Drips running down the front of an electrical cabinet must not enter the 1 mm seam between a tilting door and the fixed panel below it. Taking the door's lower edge and middle as datum, the door is 253.6 mm wide and its back is flush with the panel's; the cabinet's side walls stand at ±127.5 mm, and inside them two folded edges, from ±109 mm outward, rise behind the panel to 4 mm below the datum. The door turns about an axis 32 mm up, so that its lower edge swings inward. Indoor air to 40 °C; 400 a year.

Since the lower edge swings inward, a flap on the door's back simply leaves the panel as the door opens and returns as it shuts. Nothing rubs, and a flat strip is enough.

I blank it from 1.5 mm EPDM, which ages well in air, with adhesive on its upper 7 mm only. This band sticks to the lowest 7 mm of the door; adhesive all over would also glue the flap to the panel. Between the folded edges it hangs 6 mm down, and so laps 5 mm behind the panel. Outside ±108 mm it hangs only 3 mm, to stay 1 mm above those edges.

At 252 mm long it covers nearly the whole seam and clears each side wall by 1.5 mm. A steel-rule die cuts the stepped outline as easily as a plain strip.

The model, in build123d:

```python
"""Door seal."""

from math import radians, sin, tan
from build123d import *

PANEL_T = 1.52
BAY_SPLIT = 258
RETURN_W = 20
DOOR_SEAL_T = 1.5
CONTROL_Y = BAY_SPLIT / 2
X, Y, Z = Vector(1, 0, 0), Vector(0, 1, 0), Vector(0, 0, 1)
WAYS = {"x": X, "y": Y, "z": Z}


def across(axis, at):
    return {"x": Plane.YZ.offset(at), "y": Plane.XZ.offset(-at), "z": Plane.XY.offset(at)}[axis]


def blended(points, radii, close=False):
    """A line through points, with a tangent arc at each corner that has a radius."""
    points, spans = [Vector(p) for p in points], []
    for k, (p, r) in enumerate(zip(points, radii)):
        if r and (close or 0 < k < len(points) - 1):
            a, b = (points[k - 1] - p).normalized(), (points[(k + 1) % len(points)] - p).normalized()
            half = radians(a.get_angle(b)) / 2
            spans.append((p + a * (r / tan(half)), p + (a + b).normalized() * (r / sin(half) - r), p + b * (r / tan(half))))
        else:
            spans.append((p,))
    edges = []
    for k, span in enumerate(spans):
        if len(span) == 3:
            edges.append(Edge.make_three_point_arc(*span))
        onward = spans[(k + 1) % len(spans)][0]
        if (close or k < len(spans) - 1) and (onward - span[-1]).length > 1e-6:
            edges.append(Edge.make_line(span[-1], onward))
    return Wire(edges)


def outline(*points):
    """A sketch from corners (u, v) or (u, v, radius)."""
    return Sketch([Face(blended([p[:2] for p in points], [p[2] if len(p) > 2 else 0 for p in points], close=True))])


def symmetric(*points):
    """An outline from its half at positive u."""
    return outline(*points, *[(-p[0], *p[1:]) for p in reversed(points)])


def pad(axis, span, sketch, mode=Mode.ADD):
    """Extrudes a sketch over a span of an axis, or of a plane's normal."""
    low, high = sorted(span)
    plane, way = (axis.offset(low), axis.z_dir) if isinstance(axis, Plane) else (across(axis, low), WAYS[axis])
    return extrude(plane * sketch, high - low, dir=way, mode=mode)


half, between = CONTROL_Y - 3, CONTROL_Y - RETURN_W - 1
with BuildPart() as p:
    pad("x", (-PANEL_T - DOOR_SEAL_T, -PANEL_T), symmetric((between, -6, 1), (between, -3, 1), (half, -3, 1), (half, 7, 1)))

result = p.part
```
